- Carries a robot's head and turns it 60° each way. 150 a year.
- Datum: upper face of the deck, on the pan axis; z up.
- Two ball bearings, 30 × 42 × 7, at z = 0 to 7 and 31 to 38. Their inner rings are 33.8 mm across. The housing's lip, 38 mm bore, ends at z = 40.
- Gear below the deck, z = -26 to 0, bore 30 mm. An M5 set screw in its lowest 9 mm, put in from the robot's rear (+x), passes on up to 10.5 N m.
- The head's bracket sits at z = 101 on four M4 screws, on a 14.5 mm radius, at 45° to the x axis.
- A cosmetic sleeve leaves 38.5 mm round the shaft near the top.
- Four 4 mm leads run up the axis, in a 16 mm circle.
- Load: 100 N sideways at z = 134.
- The head must draw out upward by hand once the gear is released.

The leads set the bore: 20 mm leaves 2 mm round their 16 mm bundle. The bearings set the outside to 30 mm, so the wall is 5 mm. The side load bends the shaft at the upper bearing with about 10 N m, or 5 MPa, and 6061-T6 is ample. It is turned from bar with the running surfaces in line.

One 30 mm diameter runs through gear and both bearings, made to a sliding fit, so the shaft draws out upward. A 33 mm shoulder at z = 38 rests on the upper bearing's inner ring only and carries the head's weight. Above z = 42 the shaft grows to 38 mm, 2 mm clear of the housing.

That larger diameter leaves 2.5 mm of wall on each side of the four M4 threads in its top face.

At the foot, a 1 mm deep flat over the lowest 9 mm gives the gear's set screw a seat. It also keeps the screw's burr off the bearing surface.

The part in CadQuery (millimetres):

```python
"""Neck shaft. Its foot is z = 0 here, which is z = -26 from the deck; SLEEVE, TOP_DECK, NECK_FOOT and GEAR_Z give heights over the floor."""

import cadquery as cq

PITCH = {3: 0.5, 4: 0.7, 5: 0.8, 6: 1.0}  # metric coarse threads
SLEEVE = [(46, 1109), (47.5, 1122), (36, 1157)]  # radius, z
TOP_DECK = 1056
NECK_BEARING = (30, 42, 7)
NECK_D = 38
NECK_BORE = 20
NECK_FOOT = 1030
NECK_SCREWS = (4, 14.5, 45)
NECK_HOUSING = (60, 40)
HOUSING_LIP = 2
GEAR_Z = (1039, 1047)


def tap_end(body, d, length, depth, count, radius, start):
    """A ring of blind tapped holes in the top end of a piece that stands on z = 0; the drill goes three pitches deeper."""
    for diameter, deep in ((d, depth), (d - PITCH[d], depth + 3 * PITCH[d])):
        drills = (
            cq.Workplane("XY", origin=(0, 0, length))
            .polarArray(radius, start, 360, count)
            .circle(diameter / 2)
            .extrude(-deep)
        )
        body = body.cut(drills)
    return body


YOKE_Z = SLEEVE[-1][1]

seat, top = TOP_DECK + NECK_HOUSING[1] - HOUSING_LIP - NECK_FOOT, YOKE_Z - NECK_FOOT

# both ends and the mouths are chamfered
shaft = (
    cq.Workplane("XY")
    .circle(NECK_BEARING[0] / 2)
    .extrude(seat)
    .faces(">Z")
    .workplane()
    .circle((NECK_BEARING[0] + 3) / 2)
    .extrude(4)
    .faces(">Z")
    .workplane()
    .circle(NECK_D / 2)
    .extrude(top - seat - 4)
    .faces(">Z")
    .workplane()
    .hole(NECK_BORE)
    .faces("<Z or >Z")
    .edges()
    .chamfer(0.5)
)

# flat for the gear's set screw
flat = (
    cq.Workplane("XY")
    .box(NECK_D, 2 * NECK_D, GEAR_Z[0] - NECK_FOOT, centered=(False, True, False))
    .translate((NECK_BEARING[0] / 2 - 1, 0, 0))
)
shaft = shaft.cut(flat)

shaft = tap_end(shaft, 4, top, 12, *NECK_SCREWS)

result = shaft
```
